In the last joint of a robot arm two wire pairs run down through the turning output, which turns 360° each way. The pairs must be held far enough from the output for that twist to spread. This part holds them.

Datum: top face of a plastic post on the drive board, z = 0, at the axis of its M2 screw.
- Fixed by that M2 cap screw (head 3.8 mm), which also holds the post; a hex key must reach it from above.
- The wires' other end is gripped at z = -61.8 mm. They bear about 4,400° of twist per metre.
- Pairs 1.5 and 1.6 mm thick, held side by side by cable ties up to 2.5 mm wide, which must not slip off.
- Sideways pull: assume 5 N.
- Still air, no water. 1,500 a year.

A full turn at 4,400° per metre needs 82 mm of free wire. The grip lies 61.8 mm below the post, so the tie must sit at least 20 mm above it. I put it at 23 mm and end the mast at 26 mm.

An angle of 1.5 mm sheet is enough: 5052-H32, laser cut, bent once and tumbled, so that no burr cuts the insulation. It is 5 mm wide. The pull of 5 N at 23 mm bends the upright's foot with 115 Nmm, or about 61 MPa, which it stands easily.

The upright starts 5.7 mm from the screw's axis, so 3.8 mm stays free beside the head for the key. The foot reaches 3 mm behind the axis, past the head's edge.

At the tie both edges are notched, leaving a neck 3 mm wide and 3 mm long. One tie sits in it and can move neither up nor down. A second would not fit beside it, so this one goes round both pairs, with a pair on each face of the neck.

The part in build123d (millimetres):

```python
"""Wire mast. It stands on the plastic post, under the post's own screw, and holds both wire pairs well away from the turning output."""

from build123d import *

CLEAR = {2: 2.2, 2.5: 2.7, 3: 3.2, 4: 4.3, 5: 5.5, 6: 6.6}
MAST, MAST_FOOT, MAST_NECK, MAST_TIE = (5, 26, 1.5), (3, 5.7), (3, 3), 23  # width, height, sheet; behind and before its screw; width and length; height of its tie

(width, height, sheet), (heel, foot) = MAST, MAST_FOOT
with BuildPart() as part:
    with BuildSketch(Plane.XZ) as side:
        Polygon((-heel, 0), (foot + sheet, 0), (foot + sheet, height), (foot, height), (foot, sheet), (-heel, sheet), align=None)
        fillet(side.vertices().sort_by_distance((foot + sheet, 0, 0))[0], 2 * sheet)
        fillet(side.vertices().sort_by_distance((foot, sheet, 0))[0], sheet)
    extrude(amount=width / 2, both=True)
    Hole(CLEAR[2] / 2)
    with Locations([(foot, way * width / 2, MAST_TIE) for way in (-1, 1)]):
        Box(4 * sheet, width - MAST_NECK[0], MAST_NECK[1], mode=Mode.SUBTRACT)

result = part.part
```
